Three insulated motor leads, each 2 mm across, have to get past a spinning rotor inside a joint drive. Design what keeps them off it. All depths are from the drive's mounting face and all radii from its axis.

The rotor is 41 mm in radius and spins between 16.5 and 30.4 deep. Outside it, the barrel has a groove that reaches 44.9 mm radius. At 31 to 36.6 deep the barrel's web has a slot, 9.7 mm wide and 3.2 mm high, centred at 43.3 mm radius. The front housing offers a notch 9.5 mm wide, from 8.5 to 14.5 deep. The leads come from inside the housing there and go on to a board behind the web. They carry 40 A at peak and are laid in before the barrel goes on. We build 80 drives a year.

There are 3.9 mm between rotor and groove, and the leads take 2 of them. That leaves room for a floor on the rotor's side but not for a closed tube, so I make an open channel and let the barrel's groove close it. The leads can then be laid in from outside.

The floor is 0.85 mm thick and stands 0.85 mm clear of the rotor. The channel is 6.8 mm wide, for three leads side by side, and its side walls are 1.3 mm thick at most.

At the front the floor ends at 11.5 mm depth, so the leads can turn inward. Two cheeks run on to 8.5 mm and are bonded into the housing's notch. The back end reaches into the web's slot with 0.15 mm of play at its floor and sides.

PA12 insulates, and printing it from powder forms the thin walls and cheeks without a mould.

The part in CadQuery (millimetres):

```python
"""Lead duct."""

import cadquery as cq

BARREL_FRONT = -8.5
HOUSING_BACK = -14.5
RIM_BOSS = 3.2
WEB_BACK = -36.2
DUCT_R = 43.3
DUCT_W = 9.4
DUCT_T = 2.9
DUCT_WALL = 0.85
DUCT_FRONT = -11.5
PHASE_D = 2


def box(x, y, z):
    """A block between two limits on each axis."""
    return cq.Workplane("XY", origin=(min(x), min(y), min(z))).box(
        *(abs(b - a) for a, b in (x, y, z)), centered=False
    )


inside, way = DUCT_R - DUCT_T / 2, 1.7 * PHASE_D
duct = (
    cq.Workplane("XY", origin=(DUCT_R, 0, WEB_BACK))
    .slot2D(DUCT_W, DUCT_T, 90)
    .extrude(HOUSING_BACK - WEB_BACK)
    .union(box((inside, DUCT_R + 0.3), (-DUCT_W / 2, DUCT_W / 2), (HOUSING_BACK, DUCT_FRONT)))
)
for s in (-1, 1):    # two cheeks, bonded into the housing's notch
    duct = duct.union(
        box((DUCT_R - RIM_BOSS, DUCT_R + 0.3), (s * way, s * DUCT_W / 2), (HOUSING_BACK, BARREL_FRONT))
    )
duct = duct.cut(box((inside + DUCT_WALL, 50), (-way, way), (WEB_BACK, 0)))
duct = duct.cut(box((DUCT_R + 0.9, 50), (-DUCT_W, DUCT_W), (WEB_BACK, 0)))

result = duct
```
